- Base of a unit that swings a welding gun 22 mm either way on a moving tray. Datum: the plate's middle, on its front face; x is the weaving direction.
- Arm carrying the whole unit: at (58, −15) behind, 8 mm spigot 2 long, four M4 threads on an 18 circle.
- Two ball-guide blocks in front, 40 × 20, at z ±21, with M3 threads 3 deep at ±8 × ±7.5. Tray and rack follow their position.
- Motor flange behind, 80 × 72: ring 42 across and 2 high at x −16, and M4 screws at (±34, ±31.5). The pinion's hub is 15 across and its teeth 20; it is already on the motor when the flange is fitted, so the teeth pass through the plate.
- Sensor, M5 × 0.5, at (24, −12.5).
- Tray ends carry rubber buffers, 8 across, at z ±4.5, 4.8 in front. Their faces stand at x ±52 when centred.
- Load: 3.6 kg of tray and gun; 160 N peak drive.
- 300 a year.

The plate fixes the mesh between a pinion on one face and a rack guided from the other, so positions matter more than strength. It is milled from 6061-T6, 152 × 72 × 10. The flange's seat, 42 across and 2.5 deep, is cut with all holes and the outline. Both guide seats follow in one second set-up.

The guide seats are 1 deep and 20.2 wide. Each block is pushed against its outer wall, which sets its place; the 0.2 of room lies on the inner side. A 22 mm hole passes the pinion.

Two lugs, 9 high and 18 wide, have their outer faces at x ±30. A buffer then lands after exactly 22 mm, with its whole face on metal.

The guide screws' heads sink 5.5 from behind, so an M3 × 6 doesn't bottom in the blocks' shallow threads. The arm's M4 heads sink 4.5 from the front, under the moving tray.

The part in CadQuery (millimetres):

```python
"""Weaver plate."""

import cadquery as cq

SIDES = (-1, 1)
CLEAR = {3: 3.4, 4: 4.5, 5: 5.5, 6: 6.6, 8: 9.0}
COUNTERBORE = {3: 6.0, 4: 7.5}
LEAD_IN = 0.4
CUTTER_R = 3.2  # inside corners of pockets
SPIGOT = (8, 2)
ARM_PCD = 18
ARM_SINK = 4.5
PLATE, PLATE_T, ARM_AT = (152, 72), 10, (58, -15)
FLANGE_SCREWS = [(a * 34, b * 31.5) for a in SIDES for b in SIDES]
WEAVE_MOTOR_X = -16
WEAVE = 22
GUIDE_Z = 21
GUIDE_BLOCK = (40, 8, 20)
GUIDE_HOLES = (8, 7.5)
GUIDE_SINK = 5.5
GUIDE_SEAT = 1
GUIDE_FIT = 0.2
FLANGE_RING = (38, 42, 2)
FLANGE_SEAT = 2.5
PINION_WAY = 22
BUFFER = (8, 3)
TRAY = (116, 70)
TRAY_WALL = 3
STOP_LUG, STOP_X = (6, 9, 18), TRAY[0] / 2 - TRAY_WALL - BUFFER[1] - WEAVE  # the lugs stand further out than pinion and sensor
SENSOR = (24, -12.5)

GUIDE_SCREWS = [(a * GUIDE_HOLES[0], s * GUIDE_Z + b * GUIDE_HOLES[1]) for s in SIDES for a in SIDES for b in SIDES]

underside = cq.Workplane("XZ", origin=(0, -PLATE_T, 0))
arm_face = cq.Workplane("ZX", origin=(ARM_AT[0], 0, ARM_AT[1]))

plate = (
    cq.Workplane("XZ")
    .rect(*PLATE)
    .extrude(PLATE_T)
    # the tray's buffers land on these lugs
    .pushPoints([(s * (STOP_X - STOP_LUG[0] / 2), 0) for s in SIDES])
    .rect(STOP_LUG[0], STOP_LUG[2])
    .extrude(-STOP_LUG[1])
)

# H7 for the flange's ring
plate = (
    plate.copyWorkplane(underside)
    .pushPoints([(WEAVE_MOTOR_X, 0)])
    .cboreHole(PINION_WAY, FLANGE_RING[1], FLANGE_SEAT)
    .pushPoints([ARM_AT])
    .hole(SPIGOT[0])
    .faces("<Y")
    .edges("%CIRCLE")
    .chamfer(LEAD_IN)
)

# each guide block lies with its datum side against its seat's outer wall
long, wide = GUIDE_BLOCK[0] / 2 + CUTTER_R + 0.3, (GUIDE_BLOCK[2] + GUIDE_FIT) / 2
seats = (
    cq.Workplane("XZ")
    .pushPoints([(0, s * (GUIDE_Z - GUIDE_FIT / 2)) for s in SIDES])
    .rect(2 * long, 2 * wide)
    .extrude(GUIDE_SEAT)
    .edges("|Y")
    .fillet(CUTTER_R)
)
plate = plate.cut(seats)

plate = (
    plate.copyWorkplane(underside)
    .pushPoints(GUIDE_SCREWS)
    .cboreHole(CLEAR[3], COUNTERBORE[3], GUIDE_SINK)
    .copyWorkplane(arm_face)
    .polarArray(ARM_PCD / 2, 45, 360, 4)
    .cboreHole(CLEAR[4], COUNTERBORE[4], ARM_SINK)
    .copyWorkplane(underside)
    .pushPoints(FLANGE_SCREWS)
    .hole(4)
    .pushPoints([SENSOR])
    .hole(5)  # M5 x 0.5
)

result = plate
```
